- Foot on which one leg of a drone's lifting bridle stands; the leg must come off for service.
- Datum: top of the hub's frame, on the peg's axis.
- Frame: 6 mm 6061 plate with a 12.4 mm hole.
- A lid surrounds the peg, its top 6.3 mm above the frame, with a 30 mm hole. The leg must stay clear above it.
- Leg: upright tube, 25 mm outside and 19 mm inside. An M6 cross bolt passes 18 mm above its lower end, square to the direction of the hub's centre.
- Hoisting load, with only two of the four legs carrying: 1,080 N up and 1,650 N toward the hub's centre, both at the bolt.
- Outdoors.
- 120 a year.

The sideways pull sets the size, because it bends the peg. I turn it from 6061 bar, which can be welded to the frame.

A 12 mm pilot, 5 mm long, drops into the frame's hole and places the peg for welding. Above it a collar of 26 mm diameter passes through the lid. It is 13 mm high, so the leg's end stands 6.7 mm above the lid, and it gives the tube a full seat.

The pin is 18 mm in diameter. In a 19 mm bore that leaves 0.5 mm all round, so the leg can turn slightly on its bolt and doesn't lever on the pin. At the pin's root the bending is 1,650 N × 18 mm over 573 mm³, or 52 MPa. At the collar's foot it is 30 MPa, which suits a welded joint.

The pin is 38 mm long, which leaves 20 mm above the centre of the 6.6 mm bolt hole. Its chamfered tip guides the tube on.

CAD program (OpenSCAD, mm):

```openscad
// Bridle peg. Its leg has 0.5 of play all round, and so turns on the cross bolt instead of bending the peg.

$fn = 96;

eps = 0.01;

clear_m6 = 6.6;
peg_d = 18;
peg_length = 38;
peg_collar_d = 26;
peg_collar = 13;
peg_pilot_d = 12;
peg_pilot = 5;
peg_hole_z = 18;

// A half section (radius, z) to revolve about Z.
module peg_profile() {
    r = peg_d / 2;
    pilot = peg_pilot_d / 2;
    top = peg_collar + peg_length;
    polygon([
        [0, -peg_pilot], [pilot - 0.7, -peg_pilot], [pilot, 0.7 - peg_pilot], [pilot, 0], [peg_collar_d / 2, 0],
        [peg_collar_d / 2, peg_collar], [r, peg_collar], [r, top - 2], [r - 2, top], [0, top]
    ]);
}

module peg() {
    difference() {
        rotate_extrude() peg_profile();
        translate([0, 0, peg_collar + peg_hole_z])
            rotate([90, 0, 0])
                cylinder(d = clear_m6, h = peg_d + 2 + eps, center = true);
    }
}

peg();
```
